Two lead batteries stand one behind the other in a folded steel well. To change them, the two tie rods between them are unscrewed and the rear block is lifted out; the front one is then slid back about 160 mm by hand and lifted too. Each block needs something to stand and slide on.

- Block: 350 × 167 mm, 21 kg. Sliding force well under 150 N.
- Datum: the block's centre. The bulkhead's inner face is 85.5 mm away on one side; its bend to the floor has an inside radius of 2.5 mm.
- On the other side, 88 mm away, is the well's middle line, where two 6 mm tie rods stand at ±100 mm. The second block mirrors the first there.
- Stops on the floor stand 353 mm apart, at the block's ends.
- Traces of battery acid, 5 to 40 °C.
- 400 a year.

The mat must be slippery and stand acid, and carries almost no stress. Polypropylene does both: at a friction of about 0.3, a 21 kg block slides with 0.3 × 21 × 9.81 = 62 N. Bare painted steel would be scraped through and then rust.

It is laser-cut from 3 mm sheet, which lifts the block over the 2.5 mm bend at the bulkhead. At 351.5 mm long it has 0.75 mm of play at each stop, so it can't wander. It is 169 mm wide and ends 4 mm short of the bulkhead, clear of the bend. On the other side it ends 0.5 mm from the middle line, so the two mats nearly butt and the front block slides across without dropping into a gap. Half-round notches of 6 mm radius leave 3 mm round each tie rod. The mat needs no fixing, since stops, rods and the second mat hold it in place. While the rods are out and the front block slides back, its drag is taken by the second mat and the bulkhead behind that.

CAD program (build123d, mm):

```python
"""Battery mat. Polypropylene, on which a block slides with 60 N. The two butt together round the tie rods, between the stops and the bulkheads."""

from build123d import *

MAT_T = 3
BATTERY_L = 350
BATTERY_W = 167
BATTERY_PLAY = 1.5  # all round each block, which may be 2 over size
BATTERY_GAP = 6 + 2 * BATTERY_PLAY  # the tie rods stand between the blocks
TIE_X = 100


def both(size):
    return -size, size


middle = (BATTERY_W + BATTERY_GAP) / 2
with BuildPart() as mat:
    with BuildSketch():
        with Locations((0, middle - 0.5)):
            RectangleRounded(BATTERY_L + BATTERY_PLAY, BATTERY_W + 2, 3, align=(Align.CENTER, Align.MAX))
        with Locations(*[(x, middle) for x in both(TIE_X)]):
            Circle(6, mode=Mode.SUBTRACT)
    extrude(amount=-MAT_T)

result = mat.part
```
